A long drive rod in a radio-controlled tracked vehicle rests at its rear in one plain bearing, and this is it. The other end hangs in a universal joint 385 mm away, which also holds the rod lengthwise.

- Rod: 6 mm stainless steel, up to 1,200 rpm. Side load is small; allow 10 N.
- Seat: a steel boss with an 8 mm reamed bore, 8 mm long, open at both ends. The bearing is pressed in from the rear and must stop at the right depth.
- The joint's height may be a millimetre or two off the boss's axis, and nobody will line it up.
- Behind the boss, a hitch arm swings within 2 mm of its rear face.
- Outdoors, with damp and dust, and oiled only now and then. One per vehicle, 50 a year.

Misalignment matters more here than load. The bore is 6.1 mm and the bearing 9 mm long overall. Even if pressing closes the bore by 0.04 mm, the 0.06 mm left lets the rod tilt enough for about 2.5 mm of offset at the joint (0.06 / 9 x 385).

The load is light: 10 N on 6 x 9 mm is 0.19 MPa, and the rod's surface moves at 0.38 m/s. Phosphor bronze runs well on stainless steel at that, and survives when the owner forgets the oil.

The outside is 8.04 mm, a press fit in the 8 mm seat, with a chamfer to start it. A flange 10 mm across and 1 mm thick stops it at depth and leaves 1 mm to the hitch arm. With so few a year, it is turned from bar in one setting, so bore and outside share an axis.

CAD program (build123d, mm):

```python
"""Rod bush. z = 0 is the underside of the flange."""

from math import hypot
from build123d import *

LEAD_IN = 0.3
BUSH_EDGE = 0.2
HITCH_BOSS_L = 8
ROD_BUSH_BORE, ROD_BUSH_D, ROD_BUSH_PRESS, ROD_BUSH_FLANGE_D, ROD_BUSH_FLANGE = 6.1, 8, 0.04, 10, 1


def outline(points, plane=Plane.XY):
    """A closed outline through (u, v) or (u, v, corner radius)."""
    with BuildSketch(plane) as sketch:
        Polygon(*[p[:2] for p in points], align=None)
        for u, v, radius in (p for p in points if len(p) == 3):
            fillet(sketch.vertices().sort_by_distance((u, v, 0))[0], radius)
    return sketch.sketch


def chamfered(points):
    """The corners (a, b) or (a, b, chamfer) of a closed profile, with each chamfer as its two ends."""
    corners = []
    for k, (a, b, *size) in enumerate(points):
        for c, d, *_ in (points[k - 1], points[(k + 1) % len(points)]) if size else ():
            share = size[0] / hypot(c - a, d - b)
            corners.append((a + (c - a) * share, b + (d - b) * share))
        corners += [] if size else [(a, b)]
    return corners


def half_section(points):
    """Half the section of a round piece about Z, through (diameter, z) or (diameter, z, chamfer)."""
    return outline(chamfered([(d / 2, *rest) for d, *rest in points]), Plane.XZ)


bore, seat = ROD_BUSH_BORE, ROD_BUSH_D + ROD_BUSH_PRESS
with BuildPart() as bush:
    revolve(half_section([(bore, -ROD_BUSH_FLANGE, BUSH_EDGE), (ROD_BUSH_FLANGE_D, -ROD_BUSH_FLANGE, BUSH_EDGE), (ROD_BUSH_FLANGE_D, 0), (seat, 0),
                          (seat, HITCH_BOSS_L, LEAD_IN), (bore, HITCH_BOSS_L, BUSH_EDGE)]), Axis.Z)

result = bush.part
```
